Each driven joint of an exoskeleton sits in a round drum. This part closes the drum's outer end over the circuit board and comes off for service.

Drum, measured from its rim:
- 114 mm outside, 109 mm bore.
- A groove 111.4 mm across, from 13.2 to 17 mm deep.
- Three inward lugs, 12 mm wide, at least 7 mm below the rim and evenly spaced.
- A notch in the rim, 8 mm wide, takes a screwdriver.
- Only in the knee's drum, the well of the brake's hand release bulges into the bore, midway between two lugs. It is 30 mm wide and starts 3 mm below the rim. A lead's grommet, 10 mm across, starts 4 mm below the rim, almost in line with one of those two lugs.

Other needs:
- Leads rise 12 mm above the rim, within 37 mm of the axis.
- It may stand at most 25 mm proud, since the joints set the robot's width.
- It goes on and off often, with no loose parts to lose, and mustn't fall off when knocked.
- Wiped with disinfectant. 400 a year.

Frequent opening and no loose parts call for a snap fit, and PA12 bends often without breaking. Printing it from powder makes the hooks' undercuts without a mould.

The outside is a shallow dome of 114 mm, flush with the drum and 20 mm high. Inside it is 13 mm high at 37 mm from the axis, 1 mm more than the leads need. The wall is 2.5 mm at the crown.

A skirt of 108.5 mm centres the cap with 0.25 mm all round. Only its first 2 mm run full circle. Below that it is cut back to three tongues, about 13 mm wide, which pass between the drum's lugs. In the hip's drum they stand midway between them. On the knee the cap is turned 30° from there, and the tongue that would strike the well moves to the side away from the grommet. The tongues then pass the well by 6 mm and the grommet by 10 mm.

Each tongue is 1.5 mm thick and must bend 0.7 mm to enter the bore. Over 12.4 mm that is 1.5 × 1.5 × 0.7 / 12.4² = 1 % strain. The hooks are ramped on both sides, so the cap lets go when prised. I estimate 80 N, to be tested.

CAD program (build123d, mm):

```python
"""Drum cap. A shallow dome with a centring skirt and three snap tongues, whose ramps let go at about 80 N when it is prised off."""

from math import cos, radians, sin
from build123d import *

WALL = 2.5
DRUM_R = 57
DOME_H = 20


def polar(radius, angle):
    return radius * cos(radians(angle)), radius * sin(radians(angle))


def turned(*corners, mode=Mode.ADD):
    """Revolves a half section about Z. A corner is (radius, z) or (radius, z, chamfer)."""
    points = []
    for k, corner in enumerate(corners):
        here = Vector(corner[:2])
        neighbours = (corners[k - 1], corners[(k + 1) % len(corners)])
        points += [here + (Vector(n[:2]) - here).normalized() * corner[2] for n in neighbours] if corner[2:] else [here]
    with BuildSketch(Plane.XZ) as half:
        Polygon(*points, align=None)
    revolve(half.sketch.faces(), Axis.Z, mode=mode)


def slab(sketch, z0, z1, mode=Mode.ADD):
    extrude(sketch.moved(Pos(0, 0, z0)), z1 - z0, dir=(0, 0, 1), mode=mode)


def sector(radius, start, end):
    with BuildSketch() as shape:
        with BuildLine():
            Polyline(polar(radius, start), (0, 0), polar(radius, end))
            CenterArc((0, 0), radius, start, end - start)
        make_face()
    return shape.sketch


skirt = DRUM_R - WALL - 0.25
with BuildPart() as cap:
    turned((skirt - 1.5, -16.5), (skirt - 0.3, -16.5), (skirt + 0.95, -14.4), (skirt + 0.95, -14), (skirt, -13.4),
           (skirt, 0), (skirt - 1.5, 0))
    for angle in (30, 150, 270):
        slab(sector(DRUM_R, angle + 7, angle + 113), -17, -2, Mode.SUBTRACT)
    with BuildSketch(Plane.XZ):
        for r, rim, top, mode in ((DRUM_R, 2, DOME_H, Mode.ADD), (skirt - 1.5, 3, DOME_H - WALL, Mode.SUBTRACT)):
            with BuildLine():
                Polyline((0, top), (0, 0), (r, 0), (r, rim))
                add(Edge.make_ellipse(r, top - rim, Plane((0, rim, 0)), 0, 90))
            make_face(mode=mode)
    revolve(axis=Axis.Z)

result = cap.part
```
